- Holds a proximity sensor on the axis of a robot's foot.
- Datum: a ledge inside the shin's collar; lengths run toward the ground.
- The ledge lies between a 62 mm and a 66 mm bore. The foot's case, with a 62 mm bore, closes the space 3 mm past it.
- Sensor: 8 mm diameter, 30 mm long, face at 9.25 mm. Its back widens to 10 mm. It is set to depth when fitted, then stays.
- Behind the ledge is the hollow of the shin tube, 72 mm wide, with only the sensor's lead in it.
- Load: the sensor's 14 g, shaken at every step.
- Thirty pieces a year; dry and enclosed.

The foot's case already traps whatever lies on the ledge, so the holder is a plain disc without screws: 65.5 mm across, to drop into the 66 mm bore, and 2.7 mm thick.

The gap's full 3 mm would be too thick. Sintering scatters by about 0.2 mm, and a 3.2 mm disc would keep the case off its seat on the collar's end, with its screws pulling on nylon, which creeps. So the disc stops 0.3 mm short of the case, and a thick print of 2.9 mm still leaves 0.1 mm. A bead of silicone on the case's end takes up the rest and keeps the disc still.

The disc's 2.7 mm alone would hold a 30 mm long sensor poorly. A 14 mm boss runs 9 mm back into the tube and makes the bore 11.7 mm long. The bore is 8.1 mm, but it can come out of the printer under 8 mm, so an 8.1 mm drill is run through it. Then the sensor slides to its depth and is bonded.

The load is next to nothing, so nylon is ample. Sintering gives disc and boss in one piece with no tool, and the holders can be printed along with other nylon parts. Turning them from bar would make most of a 66 mm blank into chips.

The part in CadQuery (millimetres):

```python
"""Sensor holder. z runs from the knee's axis toward the ground; the ledge is at z = 426."""

import cadquery as cq

ANKLE_FLOOR = 429
ANKLE_D = 66

HOLDER_GAP, HOLDER_T = 3, 2.7  # from the ledge to the foot's case, and the disc in it; silicone fills the rest

holder = (
    cq.Workplane("XY", origin=(0, 0, ANKLE_FLOOR - 12))
    .circle(14 / 2)
    .extrude(12 - HOLDER_GAP)
    .faces(">Z")
    .workplane()
    .circle((ANKLE_D - 0.5) / 2)
    .extrude(HOLDER_T)
    .faces(">Z")
    .workplane()
    .hole(8.1)
)

result = holder
```
